- 600 a year are needed of this fixed roof, which keeps molten solder and flux off the rails and belt of a moving table.
- Datum: the unit's centre line (x) and the deck (z).
- It can be held only at its two ends, 576 mm apart, where end plates offer M4 screws at x = ±54, z = 25.
- The carriage runs beneath it and round both its edges. Inside x = ±44.5 the carriage reaches up to z = 25.5; from there to x = ±59 up to z = 17.5. Beyond ±59 it rises beside the cover. Its home flag, which sticks out in front of the saddle plate, reaches up to z = 25.75 between x = 14 and 34.
- The saddle plate passes above, its underside at z = 31.5.
- An operator may lean on the middle with 140 N, and the carriage must still run free.

The carriage wraps round the cover, so nothing can prop it between its ends: it has to be a beam 576 mm long in 6 mm of height over the middle, gaps included. A flat sheet would sag onto the carriage. There is more height near the edges, so I put a solid bar 12 mm wide and 11 mm tall along each, joined by a 2.5 mm roof.

That section, less its ports and rounded corners, has a second moment of about 4,860 mm⁴. Under 140 N in the middle, with its ends free to turn, it bends 140 × 576³ / (48 × 69,000 × 4,860) = 1.7 mm. Between the bars the roof, with a plate stiffness of 101,000 N mm, dishes up to 0.017 × 140 × 92² / 101,000 = 0.2 mm more. That makes 1.9 mm, and the gap is 2.5 mm to the carriage and 2.25 mm to its flag, so the carriage still runs free. The bars come down 1.7 mm, and the carriage lies 2 mm below them.

This is why the top lies at z = 30.5 (`Y_H`). With the top at z = 30 and bars 10.5 mm tall, the second moment is only about 4,240 mm⁴. The cover then comes down 1.9 + 0.2 = 2.1 mm, onto both the flag, 1.75 mm below it, and the carriage, 2 mm below. A top at z = 30.5 leaves 1 mm below the saddle plate. The end plates take their height from `Y_H` and stay flush with the roof. The carriage takes its height from `Y_H` too, so I ask its designer to hold its top at z = 25.5, or it and its flag rise with the roof.

An extrusion in 6063 gives bars, roof and screw ports in one piece. After sawing, only the four port ends are tapped M4. Anodising makes it easy to wipe clean.

CAD program (FreeCAD, mm):

```python
"""Y cover."""

import FreeCAD as App
import Part
from FreeCAD import Vector

T3 = 3.04
PITCH = {3: 0.5, 4: 0.7, 5: 0.8, 6: 1, 8: 1.25}
BACK = Vector(0, 1, 0)
FRONT = Vector(0, -1, 0)
BOTH = (-1, 1)
REAR_Y = 622
Y_FRONT = 40
Y_W = 116
Y_H = 30.5
Y_WALL = 2.5
Y_START, Y_END = Y_FRONT + T3, REAR_Y - T3
SKIRT_Z = 19.5
COVER_BAR = 12
COVER_PORT = (54, 25)


def span(width, middle=0):
    return middle - width / 2, middle + width / 2


def spots(level, points):
    """Places on a face across Y that lies at `level`; the points give the other two coordinates."""
    return [Vector(x, level, z) for x, z in points]


def drill(shape, places, way, d, depth):
    """Holes that run along `way` from their places."""
    return shape.cut([Part.makeCylinder(d / 2, depth, p, way) for p in places])


def window(xs, zs, radius):
    """A bar over the whole length, with its long edges rounded."""
    bar = Part.makeBox(xs[1] - xs[0], Y_END - Y_START, zs[1] - zs[0], Vector(xs[0], Y_START, zs[0]))
    return bar.makeFillet(radius, [e for e in bar.Edges if e.BoundBox.YLength > 1])


def ports(shape, points, m):
    """Screw ports of an extrusion, at the tap's core size."""
    return drill(shape, spots(Y_START, points), BACK, m - PITCH[m], Y_END - Y_START)


def pair(point):
    return [(s * point[0], point[1]) for s in BOTH]


def y_cover_section():
    """A bar along each edge stiffens it against a load in the middle."""
    section = window(span(Y_W), (SKIRT_Z, Y_H), 1.5)
    section = section.cut(window(span(Y_W - 2 * COVER_BAR), (0, Y_H - Y_WALL), 2.5))
    return ports(section, pair(COVER_PORT), 4)


cover = y_cover_section()
cover = drill(cover, spots(Y_START, pair(COVER_PORT)), BACK, 4, 10)
cover = drill(cover, spots(Y_END, pair(COVER_PORT)), FRONT, 4, 10)

result = cover
Part.show(result)
```
